- One of the vertical legs in a cargo drone's welded landing frame.
- Datum: axis of the skid, a level tube 35 mm across, on which the leg stands at right angles.
- Top: a flat aluminium pad, whose underside is 895 mm above the datum.
- Rails 25 mm across are welded to the leg's side at 430 mm.
- Loads at a hard landing: 3.5 kN along the leg, and 275 N level drag at the skid.
- Both ends are welded shut all round, with no heat treatment afterwards; count the alloy at 96 MPa there.
- Outdoors, on wet and stony ground.
- 200 a year.

A round tube suits drag from any side and can be welded all round. I take 6061-T6, 32 mm across with a 2 mm wall, sawn to length.

The rail splits the leg, so the longer free part is 465 mm. If both ends are held, 275 N bends it with 275 × 0.465 / 2 = 64 N m, or 48 MPa. The 3.5 kN adds 19 MPa over 188 mm². Together that is 67 MPa, under the 96 MPa left beside the welds. Buckling is far off: even pinned at its ends over the full 895 mm, the tube holds about 18 kN.

The lower end is coped to the skid's 35 mm, so the weld has no gap to bridge. The upper end is square and meets the pad flat. A 3 mm hole through one wall, 60 mm above the skid's axis, lets hot gas out while the second end is welded. Left open, it would let in water, which could stand about 40 mm deep below it, so I have it closed with sealant once the welded frame has cooled. The model below shows the leg as it goes to the welder, with the hole open.

The part in build123d (millimetres):

```python
"""Upright leg, drawn lying along x: x = 0 is the skid's axis, which runs along z here, and the pad is at x = 895."""

import math
from build123d import *

ARMS = 8
SECTOR = 360 / ARMS
ARM_Z = 1041
HALF_HEIGHT = 88
BOTTOM_T = 2.5
BELLY_Z = HALF_HEIGHT + BOTTOM_T
LEG_R = 606
GAUGE, WAIST = LEG_R * math.cos(math.radians(SECTOR / 2)), LEG_R * math.sin(math.radians(SECTOR / 2))
SKID_D = 35
CUSHION = 30
LEG_D, RAIL_D, VENT_D, VENT_X = 32, 25, 3, 60
LEG_WALL, RAIL_WALL, RUNG_WALL = 2, 2.5, 1.5  # for the whole frame: its welded joints keep 96 MPa, and the worst of them sees 93 in a landing at 2 g with 1 g of drag
LEG_PAD_T = 8
SKID_Z = SKID_D / 2 + CUSHION
LEG_HEIGHT = ARM_Z - BELLY_Z - LEG_PAD_T - SKID_Z
RAIL_HEIGHT, RUNG_HEIGHT = 430, 95
SPLAY = math.degrees(math.atan2(GAUGE - WAIST, LEG_HEIGHT))
DOWN = (Align.CENTER, Align.CENTER, Align.MAX)


def polar(radius, angle):
    return radius * math.cos(math.radians(angle)), radius * math.sin(math.radians(angle))


def facing(points, normal):
    return [Plane(point, z_dir=normal).location for point in points]


def splay_x(height):
    return GAUGE - height * math.tan(math.radians(SPLAY))


def leaning(angle):
    """Upright, but for a lean toward +x."""
    return Vector(0, 0, 1).rotate(Axis.Y, angle)


CORNER_RUN = Vector(splay_x(RAIL_HEIGHT) - GAUGE, GAUGE - WAIST)
CORNER_TURN = math.degrees(math.atan2(CORNER_RUN.Y, CORNER_RUN.X))
SPLAYED_LENGTH = LEG_HEIGHT / math.cos(math.radians(SPLAY))


def frame_member(name):
    """A tube along x from 0: diameter, wall, length, and its copes as (x, diameter, axis of the tube that it meets)."""
    upright, lean = Vector(0, 0, 1), leaning(-SPLAY).rotate(Axis.Z, -CORNER_TURN)
    if name.endswith("leg"):
        return LEG_D, LEG_WALL, LEG_HEIGHT if name == "Upright leg" else SPLAYED_LENGTH, [(0, SKID_D, upright)]
    length, first, last = {
        "Side rail": (2 * WAIST, upright, upright),
        "Left corner rail": (CORNER_RUN.length, upright, Vector(lean.X, -lean.Y, lean.Z)),
        "Right corner rail": (CORNER_RUN.length, upright, lean),
        "Upper rung": (2 * splay_x(RAIL_HEIGHT), leaning(SPLAY), leaning(-SPLAY)),
        "Lower rung": (2 * splay_x(RUNG_HEIGHT), leaning(SPLAY), leaning(-SPLAY)),
    }[name]
    return RAIL_D, RUNG_WALL if name.endswith("rung") else RAIL_WALL, length, [(0, LEG_D, first), (length, LEG_D, last)]


name = "Upright leg"
mitre = 0

diameter, wall, length, copes = frame_member(name)
with BuildPart() as part:
    with BuildSketch(Plane.YZ):
        Circle(diameter / 2)
        Circle(diameter / 2 - wall, mode=Mode.SUBTRACT)
    extrude(amount=length + (diameter if mitre else 0))
    if mitre:
        split(bisect_by=Plane((length, 0, 0), z_dir=(*polar(1, -mitre), 0)), keep=Keep.BOTTOM)
    for x, size, axis in copes:
        with Locations(facing([(x, 0, 0)], axis)):
            Cylinder(size / 2, 2 * size, mode=Mode.SUBTRACT)
    with Locations((VENT_X, 0, 0)):
        Cylinder(VENT_D / 2, diameter, align=DOWN, mode=Mode.SUBTRACT)  # weld vent, closed with sealant once the welded frame has cooled

result = part.part
```
